A desktop robot for children speaks through slots in its white lower shell, and this part closes one field of slots so that sound passes but the inside stays hidden. Measured from the robot's vertical axis and the desk, thirteen upright slots, 2.7 mm wide at 5.3 mm pitch and centred 42 mm high, are 39, 30.5, 27, 30.5, 37.5, 30.5 and 18.5 mm long from the middle outward; the pocket behind them follows an arc of 57.5 mm radius centred at radius 52.3 mm and height 69.6 mm, with half-widths of 23.7 mm at height 20.8, 29.7 at 24.8, 35.2 at 30.8 and 36.5 mm at the open rim, 67 mm high; another part's lip hangs just inside the shell's inner face there, down to 64 mm, and leaves the pocket empty. A soft speaker sleeve seals on the shell's inner face, an arc of 56.2 mm radius, so the back must lie within 0.2 mm of that; we need 120,000 a year.

The part is a curved plate that is pressed outward into the pocket from inside the shell and shows only through the slots. I mould it in the shell's white ABS. Its front follows the pocket on a 57.45 mm arc, which leaves 0.05 mm for the bond, and its back on 56.1 mm, 0.1 mm proud of the wall. That makes it 1.35 mm thick. The outline keeps at least 0.2 mm from the pocket's sides and stops at 63.2 mm height.

Behind each slot stand three staggered columns of holes about 0.7 mm across, 742 in all. Neighbours are 1.13 mm apart, so roughly 0.4 mm of plastic remains between them, and the outer columns still lie inside the 2.7 mm slot. All holes run parallel instead of square to the curve. The mould's fine pins then pull out in one straight stroke, without slides.

The part in CadQuery (millimetres):

```python
"""Grille. The perforated shell that shows in the bowl's bands."""

import math
import cadquery as cq

WALL = 2.4
DRAFT = 0.7
FAR = 200
GRILLE_Z = 42
BAND_PITCH = 5.3
BANDS = [39, 30.5, 27, 30.5, 37.5, 30.5, 18.5]
BAND_WALL = 1.1
FLANK_CENTRE, FLANK_R = (52.3, 69.6), 58.6  # the arc that the bowl's profile follows at the grilles
SOUND_HOLE, HOLE_ROW, HOLE_COLUMN = 0.7, 1.5, 0.85
GRILLE_EDGE = [(23.5, 21), (29.5, 25), (35, 31), (36, 63.2)]


def across(outline, y0=-FAR, y1=FAR):
    """An outline in (x, z), drawn out along y."""
    return cq.Workplane("XZ", origin=(0, y0, 0)).polyline(outline).close().extrude(y0 - y1)


def both_sides(half):
    return [*half, *((-x, y) for x, y in reversed(half) if x)]


def flank(depth):
    """The bowl's side at the grilles, depth under the skin."""
    torus = cq.Solid.makeTorus(
        FLANK_CENTRE[0], FLANK_R - depth, cq.Vector(0, 0, FLANK_CENTRE[1]), cq.Vector(0, 0, 1), -70, 5
    )
    return cq.Workplane(obj=torus)


def sound_holes():
    """Three staggered columns behind each band."""
    spots = []
    for k in range(1 - len(BANDS), len(BANDS)):
        reach = int((BANDS[abs(k)] / 2 - 0.6) / (HOLE_ROW / 2))
        for row in range(-reach, reach + 1):
            columns = (-1, 1) if (row + reach) % 2 else (0,)
            spots += [(k * BAND_PITCH + c * HOLE_COLUMN, GRILLE_Z + row * HOLE_ROW / 2) for c in columns]
    return spots


def grille_pins():
    pin = (
        cq.Workplane("XZ", origin=(0, 3, 0))
        .polygon(6, SOUND_HOLE + 2 * 0.07)
        .extrude(6, taper=DRAFT)
        .val()
    )
    radius = lambda z: FLANK_CENTRE[0] + math.sqrt((FLANK_R - (BAND_WALL + WALL) / 2) ** 2 - (z - FLANK_CENTRE[1]) ** 2)
    return cq.Compound.makeCompound(
        [pin.moved(cq.Location(cq.Vector(x, math.sqrt(radius(z) ** 2 - x**2), z))) for x, z in sound_holes()]
    )


def grille_blank():
    return (
        flank(BAND_WALL + 0.05)
        .intersect(across(both_sides(GRILLE_EDGE), 60))
        .cut(flank(WALL + 0.1))
    )


result = grille_blank().cut(grille_pins())
```
